A ball screw's fixed end needs a housing on its slide. It takes up to 680 N along the screw, both ways, and is the hard stop for the carriage, which meets it with the screw heads on the ball nut's flange: M5, on a 38 mm circle round the axis. The nut's wiper, 27 across, ends 1.5 short of them.

Heights are from the seat in the slide's profile, a groove 24.1 wide and 0.5 deep that also lines up the 24 mm rail. The screw's axis is at 32.5. A T-slot, 5.2 wide at its mouth and 8.4 inside, runs along the groove's centre line. In its floor are two M4 threads 10 apart, whose first turn lies 6.5 below the seat. Midway between them, a 3 mm hole and a slot for dowels lie 13.25 apart across the groove, both 3.5 deep: seen from the motor, the hole is 6.5 left of the centre line and the slot's middle 6.75 right of it.

The bearings are a matched pair, 22 outside and 12 wide together. A cap clamps their outer rings from the motor side, by two M3 screws 29 apart level with the axis. A 30 mm coupling starts 4.5 behind the bearings.

Stay within 21 of the centre line, because on some slides a support stands there. A tool on the carriage may pass over at 53.5. Yearly need: 1,600.

680 N at 32.5 mm tips the block with 22 N m. A thin housing on a short sole would lever its screws out, so a foot 10 high runs 20 mm back under the coupling, which clears it by 7.5. The M4 screws sit 15 and 25 from the front face. With thrust toward the motor, the nearer one carries about 1.3 kN. Two pressed dowels pass the thrust itself to the slide.

The block is milled from 6061-T6 bar. The bearing seat and the sole are cut in one set-up, so the axis height needs no adjustment. The head is 41 wide and 10 thick, with its top at 45.5; below 11.5 it narrows to the 24 mm that fits the groove.

The 22 mm seat is 9.5 deep, so the pair stands 2.5 proud for the cap to press on. A lip 1.5 thick holds the outer rings at the front. It partly stands out in a 1 mm ring, which saves thickening the whole head.

The part in FreeCAD (millimetres):

```python
"""Bearing block. A head for the fixed bearings, on a foot that lies in the rail's seat and reaches under the coupling."""

import FreeCAD as App
import Part
from FreeCAD import Vector

MODULE_W = 42
AXIS_H = 47  # screw axis above the profile's underside
EDGE = 0.5  # edge breaks and lead-ins
PRESS = 0.02  # interference of a pressed dowel
CORE = {2: 1.6, 3: 2.5, 4: 3.3, 5: 4.2}
CLEAR = {3: 3.4, 4: 4.5, 5: 5.5}
M4_BORE_D = 8
DOWEL_D = 3
DOWEL_SLOT = 0.5  # the slot points at the hole and is so much longer than wide: it takes up the scatter of their distance
PROFILE_H = 15
SEAT_DEEP = 0.5
SEAT_H = PROFILE_H - SEAT_DEEP
PLATE_CORNER = 1.5
BLOCK_W = MODULE_W - 1  # its head stays inside the profile's sides, beside which a support may stand
BLOCK_T, BLOCK_H, BLOCK_NECK_H = 10, 60 - SEAT_H, 26 - SEAT_H
BLOCK_FOOT_L, BLOCK_FOOT_T = 20, 10  # the foot and the neck are as wide as the rail
BLOCK_SCREWS = [15, 25]  # from the face toward the thread
BLOCK_SCREW_SINK = 6.5  # their heads lie in the foot, so that the block comes off a mounted slide
DOWEL_SPAN, DOWEL_AT = 13, sum(BLOCK_SCREWS) / 2  # two dowels pass the thrust to the profile
BLOCK_DOWELS = [-DOWEL_SPAN / 2, (DOWEL_SPAN + DOWEL_SLOT) / 2]  # hole and slot leave the same wall to the rail's T-slot
BOSS_D, BOSS_H = 25, 1  # the ring round the screw, on the face toward the thread
LIP_D, LIP_T = 19, 1.5  # block and cap each hold an outer ring by such a lip
FIXED_D = 22
FIXED_FROM = LIP_T - BOSS_H  # from the block's face
CAP_HOLES, CAP_THREAD = [(side * 14.5, 0) for side in (-1, 1)], (7, 8.3)
RAIL_W = 24
DOWN, BACKWARD = Vector(0, -1, 0), Vector(0, 0, -1)


def stepped_hole(shape, radius, wide_radius, wide_depth, depth, mouth, direction):
    """Cuts a hole that is wider down to wide_depth; both depths count from the mouth."""
    shape = shape.cut(Part.makeCylinder(wide_radius, wide_depth, mouth, direction))
    return shape.cut(Part.makeCylinder(radius, depth, mouth, direction))


def tapped(shape, size, depths, mouth):
    """A blind thread from the mouth backward: (thread depth, drill depth)."""
    return stepped_hole(shape, CORE[size] / 2, size / 2, *depths, mouth, BACKWARD)


def lead_in(shape, diameter, mouth, size=EDGE):
    """Chamfers the mouth of a bore."""
    return shape.cut(Part.makeCone(diameter / 2 + size, diameter / 2 - size, 2 * size, mouth, BACKWARD))


def plate_corners(width, height, lift=0):
    right = [(width / 2, lift), (width / 2, height - PLATE_CORNER), (width / 2 - PLATE_CORNER, height)]
    return right + [(-x, y) for x, y in right[::-1]]


def plate_outline(width, height, lift=0):
    points = [Vector(x, y, 0) for x, y in plate_corners(width, height, lift)]
    return Part.Face(Part.makePolygon(points + points[:1]))


outline, bore = plate_outline(BLOCK_W, BLOCK_H), AXIS_H - SEAT_H
block = outline.extrude(Vector(0, 0, BLOCK_T))
block = block.makeChamfer(EDGE, [e for e in block.Edges if abs(e.CenterOfMass.z) < 0.001])
block = block.fuse(Part.makeBox(RAIL_W, BLOCK_FOOT_T, BLOCK_FOOT_L, Vector(-RAIL_W / 2, 0, BLOCK_T))).removeSplitter()
for x in (-RAIL_W / 2 - MODULE_W, RAIL_W / 2):
    block = block.cut(Part.makeBox(MODULE_W, BLOCK_NECK_H, BLOCK_T, Vector(x, 0, 0)))
block = block.removeSplitter()
boss = Part.makeCone(BOSS_D / 2, BOSS_D / 2 - BOSS_H, BOSS_H, Vector(0, bore, 0), BACKWARD)
block = block.fuse(boss).removeSplitter()

# the pair slides into this H7 seat
seat = Vector(0, bore, BLOCK_T)
block = stepped_hole(block, LIP_D / 2, FIXED_D / 2, BLOCK_T - FIXED_FROM, BLOCK_T + 2 * BOSS_H, seat, BACKWARD)
block = lead_in(block, FIXED_D, seat)
for x, y in CAP_HOLES:
    block = tapped(block, 3, CAP_THREAD, seat + Vector(x, y, 0))
for z in BLOCK_SCREWS:
    mouth = Vector(0, BLOCK_FOOT_T, z)
    block = stepped_hole(block, CLEAR[4] / 2, M4_BORE_D / 2, BLOCK_SCREW_SINK, BLOCK_FOOT_T + 1, mouth, DOWN)
for x in BLOCK_DOWELS:
    mouth = Vector(x, BLOCK_FOOT_T + 1, DOWEL_AT)
    block = block.cut(Part.makeCylinder((DOWEL_D - PRESS) / 2, BLOCK_FOOT_T + 2, mouth, DOWN))

result = block.removeSplitter()
Part.show(result)
```
